- Top chord for the middle stretch of a rail car's side beam; 12 a year.
- It lies along the top of a square tube, 160 mm wide, flush with the tube's outer face. Inboard of the tube nothing limits the width.
- The tube's own butt welds lie 2,900 mm either side of midspan. This part continues at both ends into chords of the same section, and the joints must carry its full strength.
- The beam carries a constant 94 kN m that pulls on this chord, repeated with every loading. The lower chord's centre of area is 189 mm below the tube's top.
- A container's floor hangs 72 mm above the top of a straight tube, and the loaded beam rises about 47 mm toward it at rest, and 1.4 times as much when the car bounces. The beam is welded with 20 mm of sag at midspan to make room for this.
- Our saw takes 6 m.

The chord is in tension and its ends are butt-welded, so fatigue at the welds sets the stress. Height is scarce: at 1.4 g the beam rises 66 mm, and 72 plus the 20 of sag less 66 leaves 26 mm, so I stop at 20 thick and find the area in width. If this chord alone faces the lower one, it pulls 94 / 0.199 = 472 kN. At the tube's own width of 160 that is 148 MPa; at 350 wide it is 67, and the extra width reaches inboard where there is room.

A length of S355 flat bar needs only the saw and its weld bevels. At 4,600 mm it fits the 6 m limit, and its ends fall 2,300 from midspan, 600 away from the tube's welds, so the two joints never share a section. Both ends get a double V, its bevels 30° off square, with a 4 mm land between. Welding from both sides keeps the plate straight and lets the root be gouged out.

CAD program (CadQuery, mm):

```python
"""Centre top flange. It stands on one end at z = 0: length along z, width along x, thickness along y. Midspan is at z = 2300."""

from math import radians, tan
import cadquery as cq

BEAM_FLANGE = 20
CENTRE_FLANGE_L = 4600
TOP_FLANGE_W = 350
ROOT_FACE = 4
WELD_BEVEL = 30

width = TOP_FLANGE_W
length = CENTRE_FLANGE_L

root = ROOT_FACE / 2
face = BEAM_FLANGE / 2
run = (face - root) * tan(radians(WELD_BEVEL))

# A double V, welded on the bench from both faces with the root gouged out, ground flush and tested by ultrasound: detail category 112 of EN 1993-1-9.
flange = (
    cq.Workplane("YZ")
    .polyline([
        (-root, 0),
        (root, 0),
        (face, run),
        (face, length - run),
        (root, length),
        (-root, length),
        (-face, length - run),
        (-face, run),
    ])
    .close()
    .extrude(width / 2, both=True)
)

result = flange
```
